- Holds the fine-feed worm of a dividing head against its wheel, on the end of the main worm's carrier. Datum: the main worm's axis and the carrier's end face.
- Carrier: a recess 40 mm wide and 2 mm deep, with three M4 threads on a 48 mm circle, both centred on the axis. Seen from the handwheel, the threads lie at 140, 210 and 280 degrees, anticlockwise from the right, where the fine worm has its collar and knob.
- On the axis: a 35 mm thrust bearing up to 2 mm from the face, a 32 mm nut up to 8 mm, a 52 mm wheel from 9.5 to 18.5 mm, and a 44 mm handwheel hub from 20 mm. The handwheel's 98 mm rim begins at 31 mm.
- Fine worm: 17.96 mm journals, axis 33 mm above and 14 mm out, crosswise. Its 21 mm collar and an end washer face each other 65.2 mm apart.
- Tooth load 28 N, turned by hand, needs oil, and grease on its teeth. An M6 set screw, 6 mm long, closes the grease hole.
- 200 yearly.

What matters here is the 33 mm between the two axes. A 39.96 mm spigot centres the block in the carrier's recess, and the worm's cross bore is machined in the same piece, so no adjustment is needed.

The block is milled from grey iron. At 28 N and hand speed, an oiled steel worm can run straight in an 18 mm iron bore. Three small holes from the top feed oil to its journals. The larger hole between them, tapped M6 for its plug, lets grease in to the teeth.

A 60 mm pocket, 20 mm deep, leaves 4 mm round the wheel and cuts into the cross bore, which is where worm and wheel meet. Its 8 mm floor has a 36 mm hole for the thrust bearing and nut, and three countersunk screws go through it.

On the knob's side a recess 3 mm deep takes the worm's collar. From its floor to the far face is 65 mm, which gives the worm 0.2 mm of end play. The block is 28 mm thick and stays 3 mm clear of the handwheel's rim.

The part in FreeCAD (millimetres):

```python
"""Feed block."""

import FreeCAD as App
import Part
from FreeCAD import Vector
from math import cos, radians, sin

RUN = 0.04
FINE = (1, 50, 16)
FINE_V = (FINE[0] * FINE[1] + FINE[2]) / 2
THRUST_D = 35
BLOCK_T = 28
BLOCK_R = 34
BLOCK_TOP = 53
BLOCK_FLOOR = 8
BLOCK_POCKET = 60
SPIGOT_D = 40
SPIGOT_L = 1.7
BLOCK_PCD = 48
FINE_BORE = 18
KNOB_RECESS = (24, 3)
OIL_HOLES = ((23, 15), (-27, 14), (-30, 18))

X, Y, Z = Vector(1, 0, 0), Vector(0, 1, 0), Vector(0, 0, 1)


def polar(r, angle):
    return Vector(r * cos(radians(angle)), r * sin(radians(angle)), 0)


BLOCK_SCREWS = [polar(BLOCK_PCD / 2, a) for a in (140, 210, 280)]


def block_outline():
    left, right = Vector(-BLOCK_R, 0, 0), Vector(BLOCK_R, 0, 0)
    top_left, top_right = Vector(-BLOCK_R, BLOCK_TOP, 0), Vector(BLOCK_R, BLOCK_TOP, 0)
    return Part.Face(Part.Wire([
        Part.Arc(left, Vector(0, -BLOCK_R, 0), right).toShape(),
        Part.LineSegment(right, top_right).toShape(),
        Part.LineSegment(top_right, top_left).toShape(),
        Part.LineSegment(top_left, left).toShape(),
    ]))


block = block_outline().extrude(Vector(0, 0, BLOCK_T))
corners = [e for e in block.Edges
           if e.CenterOfMass.y > BLOCK_TOP - 0.01 and e.BoundBox.ZLength > 1]
block = block.makeFillet(1.5, corners)

spigot = Part.makeCylinder((SPIGOT_D - RUN) / 2, SPIGOT_L, Vector(0, 0, -SPIGOT_L))
rim = [e for e in spigot.Edges if e.CenterOfMass.z < -SPIGOT_L + 0.01]
spigot = spigot.makeChamfer(0.5, rim)
block = block.fuse(spigot).removeSplitter()

# pocket and the bore through its floor
block = block.cut(Part.makeCylinder(BLOCK_POCKET / 2, BLOCK_T, Vector(0, 0, BLOCK_FLOOR)))
block = block.cut(Part.makeCylinder(THRUST_D / 2 + 0.5, BLOCK_T, Vector(0, 0, -SPIGOT_L - 1)))

# countersunk screw holes
sink = 4.6 - 2.25
for at in BLOCK_SCREWS:
    block = block.cut(Part.makeCylinder(2.25, BLOCK_FLOOR + 2, at - Z))
    block = block.cut(Part.makeCone(2.25, 4.6, sink, at + Z * (BLOCK_FLOOR - sink)))

# fine bore with the knob recess
block = block.cut(Part.makeCylinder(
    FINE_BORE / 2, 2 * BLOCK_R + 2, Vector(-BLOCK_R - 1, FINE_V, BLOCK_T / 2), X))
block = block.cut(Part.makeCylinder(
    KNOB_RECESS[0] / 2, KNOB_RECESS[1] + 1, Vector(BLOCK_R - KNOB_RECESS[1], FINE_V, BLOCK_T / 2), X))

for u, w in OIL_HOLES:
    block = block.cut(Part.makeCylinder(1.25, BLOCK_TOP - FINE_V + 1, Vector(u, FINE_V, w), Y))
# grease hole
block = block.cut(Part.makeCylinder(3, BLOCK_TOP - FINE_V + 1, Vector(0, FINE_V, BLOCK_T / 2), Y))

result = block.removeSplitter()
Part.show(result)
```
